This part carries a plastic drive wheel of a tracked robot on its axle and passes the torque. 80 are needed a year.

Distances run outward along the axle from the end of a seal sleeve, 22 mm in diameter, against which the part is clamped.

- Shaft: 17 mm, ending at 21.5 mm, with a 5 x 5 x 18 mm parallel key centred at 11 mm. An end washer, 21 mm in diameter, presses the part against the sleeve from 22 mm.
- Wheel: a 4 mm web whose inboard face lies at 15 mm, with a 34.3 mm centre hole and eight M4 x 16 screws on a 43 mm circle. A cap outside the web takes the heads, 6 mm beyond the web's inboard face. Its inboard side has a recess for the part's end, 34.2 mm in diameter and 3.4 mm deep.
- Room: 68 mm diameter inside the wheel. A fixed bearing carrier, 44 mm in diameter, ends 1 mm inboard of the datum.
- Load: 24 Nm, reversing; radially 325 N from the ground and 300 N of belt pull.
- Wet, gritty surroundings.

Torque enters through the key, so I check that first: 24 Nm / 8.5 mm = 2,820 N. The key bears on 13 x 2 mm of the hub, which gives 109 MPa. The load reverses, so I choose aluminium 7075-T6 for its margin over softer grades.

The hub is turned, since every working face is round about the axle. A 54 mm flange ends at 15 mm and backs the wheel's web. A 33.96 mm pilot runs on to 22 mm and centres the wheel. It stands 0.5 mm past the shaft's end, so the washer clamps the hub and not the shaft.

The first 2 mm are only 30 mm in diameter. The full flange therefore starts 3 mm from the fixed carrier.

The eight M4 threads go right through the flange and hold 10 mm of screw. The keyway is broached through.

The model, in build123d:

```python
"""Rear hub."""

import math
from collections import namedtuple
from build123d import *

WEB_Y, CAP_Y, HUB_END_Y = 229, 233, 236
HUB_D, HUB_PILOT_D, HUB_CIRCLE_D = 54, 34, 43
SLIP = 0.04  # play of a sliding fit, on the diameter: taken off the pilot, added to the bore
REAR_HUB_Y = 214
COARSE = {3: 0.5, 4: 0.7, 5: 0.8, 6: 1.0}
CAP = "ISO4762"
FROM_TOP = (Align.CENTER, Align.CENTER, Align.MAX)
HERE = Location()


def polar(r, angle, centre=(0, 0)):
    return centre[0] + r * math.cos(math.radians(angle)), centre[1] + r * math.sin(math.radians(angle))


def on_top(z, points):
    return [Pos(x, y, z) for x, y in points]


def ring(d, count, start=0):
    return [polar(d / 2, start + 360 * k / count) for k in range(count)]


Screws = namedtuple("Screws", "kind d length places")
WHEEL_SCREWS = Screws(CAP, 4, 16, on_top(CAP_Y + 2, ring(HUB_CIRCLE_D, 8)))


def bore(places, d, depth):
    """Holes from each place down its z."""
    with Locations(*places):
        Cylinder(d / 2, depth, align=FROM_TOP, mode=Mode.SUBTRACT)


def seen_from(origin, screws, frames):
    return [origin.inverse() * frame * place for frame in frames for place in screws.places]


def tapped(places, d, depth, pitch=None):
    """Blind threads, with the tap drill's run-out below them."""
    pitch = pitch or COARSE[d]
    bore(places, d, depth)
    bore(places, d - pitch, depth + 2 * pitch)


def thread(screws, origin=HERE, frames=(HERE,), through=0):
    """The threads that the screws go into: blind, or on through the wall for a further length."""
    places = seen_from(origin, screws, frames)
    if through:
        bore(places, screws.d, screws.length + through)
    else:
        tapped(places, screws.d, screws.length + 1.5 * COARSE[screws.d] + 0.2)


def block(x0, x1, y0, y1, z0, z1, mode=Mode.ADD):
    with Locations(((x0 + x1) / 2, (y0 + y1) / 2, (z0 + z1) / 2)):
        Box(abs(x1 - x0), abs(y1 - y0), abs(z1 - z0), mode=mode)


def half_section(*corners):
    """The half section of a round piece from (diameter, z); a third number chamfers that corner."""
    points = [Vector(d / 2, z) for d, z, *_ in corners]
    cut = []
    for k, (_, _, *size) in enumerate(corners):
        ends = (points[k - 1], points[(k + 1) % len(points)])
        cut += [points[k] + (end - points[k]).normalized() * size[0] for end in ends] if size else [points[k]]
    with BuildSketch(Plane.XZ) as section:
        Polygon(*cut, align=None)
    return section.sketch


def keyway(d, width, depth, z0, z1):
    """DIN 6885 keyway in a bore, toward +y."""
    block(-width / 2, width / 2, 0, d / 2 + depth, z0, z1, Mode.SUBTRACT)


web, end, pilot = WEB_Y - REAR_HUB_Y, HUB_END_Y - REAR_HUB_Y, HUB_PILOT_D - SLIP
with BuildPart() as piece:
    revolve(half_section((17 + SLIP, 0, 0.5), (30, 0, 0.3), (30, 2), (HUB_D, 2, 0.5), (HUB_D, web, 0.5), (pilot, web), (pilot, end, 0.5), (17 + SLIP, end, 0.5)), Axis.Z)
    keyway(17, 5, 2.3, 0, end)
    thread(WHEEL_SCREWS, Pos(0, 0, REAR_HUB_Y), through=4)

result = piece.part
```
